We need a bearing hub that joins two lever plates and lets them swing on a fixed shaft. A circuit breaker has four: one in each of its three pole levers, one in the rocker of its closing mechanism.

The shaft is 13.95 mm in diameter. The plates are 4 mm thick, have reamed 18 mm holes and must stand 26 mm apart, measured between their inner faces and centred on the hub. The neighbours on the shaft leave 41.8 mm of length at the tightest place, and they should keep the lever centred.

The pole levers are the worst case. With the breaker closed, the shaft carries 2,430 N from the contact, plus 1,130 N from the links, less 430 N from the opening spring: about 3,130 N. They swing 15°, the rocker about 29°, for 10,000 operations indoors. Yearly need: 4,800.

This hub is a plain bearing and a spacer in one piece. It is turned from CuSn12 bronze, which runs on the steel shaft without a separate bush.

The bore is reamed to 14 mm, 0.05 over the shaft. I use nearly all the length there is, 41.4 mm, so the pressure is 3,130 / (14 x 41.4) = 5.4 MPa. The same length keeps the lever centred between its neighbours.

A middle collar, 22 mm across and 26 long, sets the distance between the plates. Each plate is pressed on from its end until it meets the collar. The seats are 18.04 mm for the 18 mm holes, and that interference holds the plates without screws or welds. A 1 mm long chamfer at each end leads them on. About 2 mm of bronze remains between seat and bore.

Surfaces that aren't masked get 5 µm of nickel.

CAD program (build123d, mm):

```python
"""Lever hub."""

from build123d import *

TIGHT = 0.04  # goes on to every made shaft that is pressed in
EDGE = 0.4  # chamfer on turned ends and bores
ARM_X = 13
HUB_SEAT = 18
PIVOT_D = 14
HUB_HALF = 20.7


def lathed(*profile, bore=0, lead=0, rounds=()):
    """A round piece from its outside (radius, z), rising; lead chamfers the bore, and rounds lists (corner's number, radius)."""
    with BuildPart() as piece:
        with BuildSketch(Plane.XZ) as section:
            Polygon((bore / 2, profile[0][1]), *profile, (bore / 2, profile[-1][1]), align=None)
            if lead:
                chamfer(section.vertices().group_by(Axis.X)[0], lead)
            for k, radius in rounds:
                fillet(section.vertices().sort_by_distance(profile[k])[0], radius)
        revolve(axis=Axis.Z)
    return piece.part


r = (HUB_SEAT + TIGHT) / 2

result = lathed((r - 0.5, -HUB_HALF), (r, 1 - HUB_HALF), (r, -ARM_X), (11, -ARM_X), (11, ARM_X), (r, ARM_X), (r, HUB_HALF - 1), (r - 0.5, HUB_HALF), bore=PIVOT_D, lead=EDGE)
```
